A substation's transformer module weighs 9.8 t loaded and is craned by four of these lifting points, from a spreader with upright slings and with the roof off. Allow for two of the four taking everything, with a factor of 1.3 for snatch: 63 kN straight up on one. Each sits on the outer face of a steel base beam 80 mm high, whose corners are rounded to 4 mm, with its middle 150 mm from the beam's end. Another module's wall begins 280 mm from that end. Above the beam a wall rises almost flush with its face, and the shackle, with a 35 mm pin, must hang clear of it. They stay on the module outdoors for life, and 160 are needed a year.

A flat plate up the beam's face would put the shackle against the wall. Bent 25° outward over the beam, with its hole 48 mm from the wall, it would still foul. With a 35 mm pin the shackle is about 115 mm across its ears, so on the leaning pin its inner ear would reach 52 mm in from the hole's middle, and an upright pull would slide it further.

So the pin runs along the beam. The foot is a flat plate of 160 x 72 x 20 mm, and across its middle, level with its lower edge, stands an upright fin, 25 mm thick, 100 mm high and 90 mm out. The 36 mm hole is at half the fin's height and 45 mm from the foot, which puts it 69 mm from the wall. The shackle's ears are about 72 mm in diameter, so it hangs upright, over 30 mm clear of the wall.

The offset costs bending. 63 kN × 45 mm is 2.8 kN m; on the fin's root of 25 x 72 mm it gives 131 MPa. S355 bears over two and a half times that and S235 not even twice, so fin and foot are S355. At the beam's face the arm is 65 mm, and the 4.1 kN m there pull at the foot's lower edge, and push at its upper one, with 57 kN. Even if only the middle 80 mm of the foot passes this on, with half its height to each edge, the foot is bent to 112 MPa, and the beam's flanges, 4 mm thick, bear 178. A foot of 10 mm would shorten that arm to 55 mm, but still reach 379 MPa, past the yield of S355.

Foot and fin are laser-cut, and the fin is welded on through its full thickness before the foot goes on the beam. The foot covers the beam's face from 8 mm above the lower edge to the top, so weld runs all round along the corners. The fin's outer corners are cut back by 20 mm.

The part in build123d (millimetres):

```python
"""Pad eye. Its foot lies flat on the base beam and is welded all round, along the beam's corners; an upright fin across it takes a shackle, whose pin runs along the beam.

The origin is on the beam's outer face, at half the beam's height and the middle of the eye's width; z is up and -y points away from the beam."""

from build123d import *

BASE_H = 80
TUBE_R = 4
EYE_BEVEL = 20
PAD_EYE_W, PAD_EYE_T = 160, 20  # the foot
PAD_FIN_T, PAD_FIN_H, PAD_FIN_L = 25, 100, 90  # welded through: 63 kN on one gives 131 MPa in its root and up to 178 in the beam's flanges
PAD_EYE_AT, PAD_EYE_HOLE = 45, 36  # from the foot
CUT = Mode.SUBTRACT


def about(size, middle=0):
    return middle - size / 2, middle + size / 2


def block(xs, ys, zs):
    with Locations(tuple(sum(span) / 2 for span in (xs, ys, zs))):
        Box(*(abs(span[1] - span[0]) for span in (xs, ys, zs)))


low, face = 2 * TUBE_R - BASE_H / 2, -PAD_EYE_T  # the foot's lower edge and outer face
with BuildPart() as eye:
    block(about(PAD_FIN_T), (face - PAD_FIN_L, face), (low, low + PAD_FIN_H))
    chamfer(eye.edges().filter_by(Axis.X).group_by(Axis.Y)[0], EYE_BEVEL)
    block(about(PAD_EYE_W), (face, 0), (low, BASE_H / 2))
    with Locations(Location((0, face - PAD_EYE_AT, low + PAD_FIN_H / 2), (0, 90, 0))):  # the pin runs along the beam
        Cylinder(PAD_EYE_HOLE / 2, 2 * PAD_FIN_T, mode=CUT)

result = eye.part
```
